Design the lever that holds the right half of a robot vacuum's bumper forward and signals a touch. Origin: its pivot post's axis, at the seat; x outboard, y forward, z up.

- Post: 5.8 mm across at its top, 5.93 at the seat, 6.3 high; a washer closes it.
- Bumper: its inner face has radius 163 about (−22, −139) and moves back up to 4 mm. It can be reached through a notch from x = 8 to 41.
- Spring: outside 4.6, inside 3.8, along y at x = 16, z = 0.8, from a fixed seat at y = −15. At 17 mm long it pushes 1.7 N, rising 0.22 N per mm.
- Light barrier: vertical beam at (1.5, −20), in a slot from z = −0.6 to 2.3 that ends at y = −22.6. The beam is blocked at rest and must be free once the bumper has moved 1.5 mm.

Hard knocks go to the chassis, not here. Dusty, indoors, 60,000 a year.

The beam sets the proportions. I put the tip that meets the bumper at x = 29. The curved face bears on it 24 mm from the pivot, so 1.5 mm of travel turns the lever about 3.4 degrees and moves a flag at 20 mm radius by 1.2 mm. The flag is 5 mm wide, so its edge starts 1 mm past the beam and frees it in time.

Acetal slides on the post and the bumper without grease, and a plain two-plate mould makes the lever. The arm is 2.6 mm wide and 6 high. With the bumper fully in, the spring gives 2.2 N and the tip 1.4 N; over the 14 mm between them that is 20 N mm, or 3 MPa. The tip is a nose of 3 mm radius, which slides along the curved bumper.

The spring bears on a small plate at y = 2, and a tongue 3 by 1.6 mm keeps the coil in place. The flag is also 1.6 mm thick, to run in the slot. The barrier's light is infrared, and white or natural acetal this thin lets part of it through, so the beam might not count as blocked at rest. I therefore mould the lever in black acetal, coloured with carbon black, which stops infrared; a black dye may let it pass. The bore leaves at least 0.2 mm of play on the post.

The part in CadQuery (millimetres):

```python
"""Right bumper lever."""

from math import hypot, radians, sqrt, tan
import cadquery as cq

DRAFT = 0.6
SLOPE = tan(radians(DRAFT))
BUMPER_R = 165.5
BUMPER_TRAVEL = 4
BUMPER_Z = 26.5
BUMPER_T = 2.4
LEVER_AT, LEVER_TIP_X, LEVER_Z, LEVER_H, LEVER_TAIL = (22, 143), 51, 31.5, 6, 22
LEVER_SPRING_X, LEVER_SPRING_Y = 38, (128, 145)


def bumper_inside_r(z):
    return BUMPER_R - BUMPER_T - (z - BUMPER_Z) * SLOPE


LEVER_NOSE = 3
LEVER_TIP = (LEVER_TIP_X - LEVER_AT[0], sqrt((bumper_inside_r(LEVER_Z) - LEVER_NOSE) ** 2 - LEVER_TIP_X**2) + BUMPER_TRAVEL - LEVER_AT[1])

x, y = LEVER_SPRING_X - LEVER_AT[0], LEVER_SPRING_Y[1] - LEVER_AT[1]
length = hypot(*LEVER_TIP)

arm = (
    cq.Workplane(cq.Plane(origin=(0, 0, 0), xDir=(*LEVER_TIP, 0), normal=(0, 0, 1)))
    .moveTo(length / 2, 0)
    .rect(length, 2.6)
    .extrude(LEVER_H, taper=DRAFT)
)
spring_seat = (
    cq.Workplane("XY")
    .moveTo(x, y + 0.9)
    .rect(6, 1.8)
    .extrude(LEVER_H, taper=DRAFT)
    .moveTo(x, y + 2.5)
    .rect(1.8, 5)
    .extrude(LEVER_H, taper=DRAFT)
)
nose = cq.Workplane("XY").moveTo(*LEVER_TIP).circle(LEVER_NOSE).extrude(LEVER_H, taper=DRAFT)

# flag, and tongue in the spring; carbon black in the acetal makes the flag stop infrared
flag = cq.Workplane("XY").moveTo(0, -(LEVER_TAIL + 3) / 2).rect(5, LEVER_TAIL - 3).extrude(1.6)
tongue = cq.Workplane("XY").moveTo(x, y - 1.25).rect(3, 4.5).extrude(1.6)

pivot_hole = cq.Workplane("XY", origin=(0, 0, LEVER_H)).circle(3.15).extrude(-LEVER_H, taper=DRAFT)
tip_hole = cq.Workplane("XY", origin=(*LEVER_TIP, LEVER_H)).circle(1.2).extrude(-LEVER_H, taper=DRAFT)

lever = (
    cq.Workplane("XY")
    .circle(4.8)
    .extrude(LEVER_H, taper=DRAFT)
    .union(arm)
    .union(nose)
    .union(spring_seat)
    .union(flag)
    .union(tongue)
    .cut(pivot_hole)
    .cut(tip_hole)
)

result = lever
```
